- Frames the two compartment openings of a delivery robot, one above the other. It must keep goods from rolling into the sliding doors, and spills inside.
- Datum: front face of the compartment liners (y 0, forward negative), on the centre line, at deck height.
- Liner mouths: 323.8 wide, corners of radius 14. Lower: 238.8 high, centred at z 132.5. Upper: 318.8 high, at z 479.5. Foam round each floor's edge stands 0.5 proud.
- Fixing: M3 threads behind the liners at x ±176, 90 above and below each centre.
- Shelf: a lip 300 wide reaches forward to y −8, from z 285 to 307.
- Doors: ribs pass at y −55; side walls 370 apart. The cabinet's front corners are round.
- Below: screw heads up to z 9.2. Above: the lid's edge at z 664.6.
- Wiped daily; 1,000 a year.

Two framed openings with rounded noses are one moulding, in white ABS left unpainted, since goods would scratch paint.

A 3 mm flange, 364 mm wide, lies on the liners and presses on their foam. The frame reaches 51 mm forward of the liners, which leaves 4 mm to the doors' ribs. Its plan is rounded like the cabinet's corners.

Both mouths are cored from behind and narrow forward by 0.6° of draft, so they meet the liners at full size. At each floor's front edge a lip 9 mm high and 3 mm thick stops rolling goods and spills. It costs that much entry height.

Between the openings the nose is hollow from behind. That keeps the walls near 3 mm and gives the shelf's lip its place.

The part is 650 mm tall, and its shrinkage will vary by some tenths of a millimetre. The M3 screws therefore pass through 5 mm holes, under large washers.

The part in FreeCAD (millimetres):

```python
"""Surround. Drawn from the middle of the robot, at floor level: the brief's datum lies at y = -170, z = 270."""

import math
import FreeCAD as App
import Part
from FreeCAD import Vector

HALF_W, HALF_D, CORNER = 200, 245, 80  # plan of the cabinet
WALL = 3
DRAFT = math.tan(math.radians(0.6))
ROOM_W, ROOM_DEEP, ROOM_R = 320, 409, 14
ROOMS = {"lower": (402.5, 235), "upper": (749.5, 315)}  # middle and height
BAND_IN = 24  # the shelves' noses, from the outside
MOUTH_Y = -170  # where liner and surround meet
BACK_Y = ROOM_DEEP - HALF_D + BAND_IN
JAMB_X, JAMB_SCREW_X, JAMB_SCREW_DZ = 182, 176, 90
JAMB_HOLE = 5
LIP_H = 9  # on each nose: keeps goods out of the doors' way, and spills in the compartment
BOTH = (-1, 1)


def rounded_rectangle(w, h, r):
    """A wire in XY, centred on the origin."""
    x, y = w / 2 - r, h / 2 - r
    corners = [(x, y, 0), (-x, y, 90), (-x, -y, 180), (x, -y, 270)]
    arcs = [Part.makeCircle(r, Vector(cx, cy, 0), Vector(0, 0, 1), a, a + 90) for cx, cy, a in corners]
    edges = []
    for i, arc in enumerate(arcs):
        following = arcs[(i + 1) % 4]
        edges += [arc, Part.makeLine(arc.Vertexes[-1].Point, following.Vertexes[0].Point)]
    return Part.Wire(edges)


def pad(y, z, w, h, length, r, slope=DRAFT):
    """A rectangle that narrows by its draft towards -y; a negative slope widens it."""
    wires = []
    for step in (0, length):
        less = step * slope
        wire = rounded_rectangle(w - 2 * less, h - 2 * less, r - less)
        wire.Placement = App.Placement(Vector(0, y - step, z), App.Rotation(Vector(1, 0, 0), 90))
        wires.append(wire)
    return Part.makeLoft(wires, True, True)


def column(inset, z0, z1):
    """The plan of the cabinet, so far inside its skin."""
    wire = rounded_rectangle(2 * (HALF_W - inset), 2 * (HALF_D - inset), CORNER - inset)
    wire.translate(Vector(0, 0, z0))
    return Part.Face(wire).extrude(Vector(0, 0, z1 - z0))


def room_mouth(name):
    more = DRAFT * (BACK_Y - MOUTH_Y)
    return ROOM_W + more, ROOMS[name][1] + more


def jamb_screws(name):
    return [(s * JAMB_SCREW_X, ROOMS[name][0] + k * JAMB_SCREW_DZ) for s in BOTH for k in BOTH]


def floor_z(name):
    """The height of a compartment's floor at the mouth."""
    return ROOMS[name][0] - room_mouth(name)[1] / 2


SURROUND_LOW, SURROUND_TOP = 279.6, 930


def surround_body():
    """Jambs, the noses of both shelves and a brow, on a flange that leaves a guide slot at each side."""
    mid, h = (SURROUND_LOW + SURROUND_TOP) / 2, SURROUND_TOP - SURROUND_LOW
    body = pad(MOUTH_Y - 1, mid, room_mouth("lower")[0] + 7, h - 0.1, 60, ROOM_R + 2)
    body = body.common(column(BAND_IN, 250, 950))
    body = body.fuse(pad(MOUTH_Y, mid, 2 * JAMB_X, h, WALL, 2)).removeSplitter()
    holes = [
        Part.makeCylinder(JAMB_HOLE / 2, 5, Vector(x, MOUTH_Y, z), Vector(0, -1, 0))
        for name in ROOMS
        for x, z in jamb_screws(name)
    ]
    return body.cut(holes)


def surround_mouth(name):
    """Cored from behind, up to the lip."""
    top = floor_z(name) + LIP_H
    mouth = pad(MOUTH_Y, ROOMS[name][0], *room_mouth(name), 60, ROOM_R)
    points = [(MOUTH_Y, top - 20), (MOUTH_Y, top), (MOUTH_Y - 70, top + 70 * DRAFT), (MOUTH_Y - 70, top - 20)]
    outline = Part.makePolygon([Vector(-200, y, z) for y, z in points + points[:1]])
    lip = Part.Face(outline).extrude(Vector(400, 0, 0))
    return mouth.cut(lip.cut(column(BAND_IN + WALL, 250, 950)))


w = room_mouth("lower")[0]
# cored from behind, between the tunnels
hollow = pad(MOUTH_Y, (SURROUND_LOW + SURROUND_TOP) / 2, w + 1.4, SURROUND_TOP - SURROUND_LOW - 5.6, 60, ROOM_R - 0.8)
hollow = hollow.common(column(BAND_IN + WALL, 250, 950))
for name in ROOMS:
    hollow = hollow.cut(pad(MOUTH_Y + 1, ROOMS[name][0], w + 5.6, room_mouth(name)[1] + 5.6, 62, ROOM_R + 2.8, -DRAFT))
hollow = hollow.cut(Part.makeBox(400, 250, ROOMS["lower"][0] - 250, Vector(-200, -250, 250)))

surround = surround_body().cut(hollow)
for name in ROOMS:
    surround = surround.cut(surround_mouth(name))

result = surround.removeSplitter()
Part.show(result)
```
